A gloved finger lifts this lever to unlock a chair's telescopic leg; released, it must lock again by itself. The datum is its 4 mm rivet, 22 mm from the leg's axis. A plunger stands 14 mm up the leg from the rivet: its 6 mm shank points at the leg, and its head, 10.5 mm across and 2 mm thick, has its underside 2 mm inward of the rivet when locked. It must be drawn out by more than 3 mm. The plunger's guide boss ends 5.2 mm inward of the rivet. An 8 mm spring stands 9.2 mm down the leg on the leg clamp's floor, which lies 9 mm inward and ends 15 mm down the leg; the spring pushes outward with 18 N at 13.4 mm length and gains 5 N per mm. The slot round the rivet is 12.6 mm wide, and a guard begins 35 mm up the leg. Yearly need: 80,000, for use in rain and frost.

I mould the lever in PA6-GF30, parted across the rivet's axis so that the whole profile comes out of a simple two-part tool.

A jaw hooks under the near edge of the plunger's head. Its lower lip, 2.4 mm thick, lies on the boss when locked. The jaw has 0.8 mm of play on the head; even so, lifting by 24 degrees draws the plunger 3.7 mm. Then a hook on the lever's nose lands on the floor and ends the swing.

The spring sits over a peg under the same nose, 9.2 mm from the rivet, and the handle reaches 34 mm the other way, just short of the guard. The finger therefore needs 18 x 9.2 / 34 = 5 N to start, and about 11 N when the spring is fully pressed.

The body is 12.2 mm wide to run in the slot. The handle widens to 17 mm for gloves. Two small holes core the thick part.

The model, in FreeCAD:

```python
"""Leg lever. Shut, about its rivet along z: the tube lies toward -x, the handle along y. The jaw takes the plunger's head and lies on
the boss; the spring stands under the nose, whose hook lands on the clamp when the plunger is out."""

import math

import FreeCAD as App
import Part
from FreeCAD import Vector

DRAFT, CORE_DRAFT = 1, 0.6
RIVET_PLAY = 0.2
PIVOT_OFF = 22
LEVER_W = 12.2
LEVER_RIVET = 4
CLAMP_W = 19
CLAMP_FLOOR = 13
LEG_PIVOT_AT = 15
LEG_LEVER = 34
LEG_SWING = 24
LEVER_BACK = 7.2
PLUNGER_HEAD = 10.5
PLUNGER_ARM = 14
JAW_GAP, JAW_REACH, JAW_T, LEVER_HUB = 2.8, 10.5, 2.4, 4.4
SPRING_ARM = 9.2
UP = Vector(0, 0, 1)


def drafted(outline, height, draft, arcs={}):
    """A plate on z = 0 that narrows upward, with a cone in each inner corner. The outline runs counter-clockwise;
    arcs gives the centre of each round side by the point it starts from."""
    points = [Vector(x, y, 0) for x, y in outline]
    centres = [Vector(*arcs[p], 0) if p in arcs else None for p in outline]
    count = len(points)
    inset, rise = height * math.tan(math.radians(draft)), UP * height

    def inward(side, point):
        if centres[side]:
            return (centres[side] - point).normalize()
        return UP.cross(points[(side + 1) % count] - points[side]).normalize()

    faces, bottom, top, rims = [], [], [], []
    for i, p in enumerate(points):
        a, b = inward((i - 1) % count, p), inward(i, p)
        if a.cross(b).z < -1e-9:  # inner corner
            before, after = p + a * inset + rise, p + b * inset + rise
            angle = math.degrees(b.getAngle(a))
            faces.append(Part.LineSegment(p, after).toShape().revolve(p, UP, angle))
            top.append(Part.Vertex(after).revolve(p, UP, angle))
        else:
            before = after = p + (a + b) * (inset / (1 + a.dot(b))) + rise
        rims.append((before, after))

    for i, p in enumerate(points):
        q = points[(i + 1) % count]
        start, end = rims[i][1], rims[(i + 1) % count][0]
        c = centres[i]
        if c:
            angle = math.degrees((p - c).getAngle(q - c))
            faces.append(Part.LineSegment(p, start).toShape().revolve(c, UP, angle))
            bottom.append(Part.Vertex(p).revolve(c, UP, angle))
            top.append(Part.Vertex(start).revolve(c, UP, angle))
        else:
            faces.append(Part.Face(Part.makePolygon([p, q, end, start, p])))
            bottom.append(Part.LineSegment(p, q).toShape())
            top.append(Part.LineSegment(start, end).toShape())

    for edges in (bottom, top):
        faces.append(Part.Face(Part.Wire(Part.sortEdges(edges)[0])))
    skin = Part.makeCompound(faces)
    skin.sewShape()
    return Part.makeSolid(skin.Shells[0])


def paddle(outline, length, width):
    """The upper half of a lever's handle, with rounded corners at its tip."""
    envelope = Part.makeBox(2 * PIVOT_OFF, 2 * length + 1, width + 1, Vector(-PIVOT_OFF, -length - 0.5, -(width + 1) / 2))
    along_x = [e for e in envelope.Edges if abs(e.Vertexes[0].X - e.Vertexes[1].X) > 1]
    return drafted(outline, width / 2, DRAFT).common(envelope.makeFillet(6, along_x))


def swing(x, y):
    """A point turned about the rivet by the lever's swing."""
    a = math.radians(LEG_SWING)
    return x * math.cos(a) - y * math.sin(a), x * math.sin(a) + y * math.cos(a)


def leave_hub(start, toward):
    """Where a line from inside the hub comes out of it."""
    p = Vector(*start, 0)
    u = (Vector(*toward, 0) - p).normalize()
    b = p.dot(u)
    out = p + u * (math.sqrt(b * b - p.dot(p) + LEVER_HUB ** 2) - b)
    return out.x, out.y


back, throat, under = LEVER_BACK, PLUNGER_ARM - PLUNGER_HEAD / 2 - 0.75, -JAW_GAP - JAW_T
hook = [swing(CLAMP_FLOOR - PIVOT_OFF, y - LEG_PIVOT_AT) for y in (1.2, -1.3)]
hub_start = leave_hub((-3, 0), (under, 3))
hub_end = leave_hub((0, -LEVER_HUB + 0.5), (LEVER_HUB, -LEVER_HUB))
nose_r = 2
nose_start = (back - nose_r, hook[1][1])
outline = [(back, hook[1][1] + nose_r), (back, PLUNGER_ARM), (4, PLUNGER_ARM), (0, JAW_REACH), (0, throat), (-JAW_GAP, throat), (-JAW_GAP, JAW_REACH),
           (-JAW_GAP - 0.8, JAW_REACH - 0.3), (under, JAW_REACH - 1.3), (under, 3), hub_start, hub_end, (LEVER_HUB, -LEVER_HUB),
           (LEVER_HUB, hook[0][1] + 0.5), *hook, nose_start]
lever = drafted(outline, LEVER_W / 2, CORE_DRAFT,
                {hub_start: (0, 0), nose_start: (back - nose_r, hook[1][1] + nose_r)})
handle = paddle([(4, throat), (back - 0.2, throat), (back - 0.2, PLUNGER_ARM), (6.2, LEG_LEVER - 3), (6.7, LEG_LEVER - 2), (6.7, LEG_LEVER), (3.4, LEG_LEVER)],
                LEG_LEVER, CLAMP_W - 2)
spring_peg = Part.makeCone(2.6, 1.6, 2.5, Vector(LEVER_HUB + 0.5, -SPRING_ARM, 0), Vector(-1, 0, 0))
rivet_hole = Part.makeCylinder((LEVER_RIVET + RIVET_PLAY) / 2, 2 * CLAMP_W, Vector(0, 0, -CLAMP_W))
cores = [Part.makeCylinder(1.2, 2 * CLAMP_W, Vector(x, y, -CLAMP_W)) for x, y in [(2.8, 4.8), (3.6, 9.6)]]  # cored

half = lever.fuse(handle).cut(rivet_hole)
for core in cores:
    half = half.cut(core)
half = half.removeSplitter()

result = half.fuse(half.mirror(Vector(0, 0, 0), UP)).fuse(spring_peg)
Part.show(result)
```
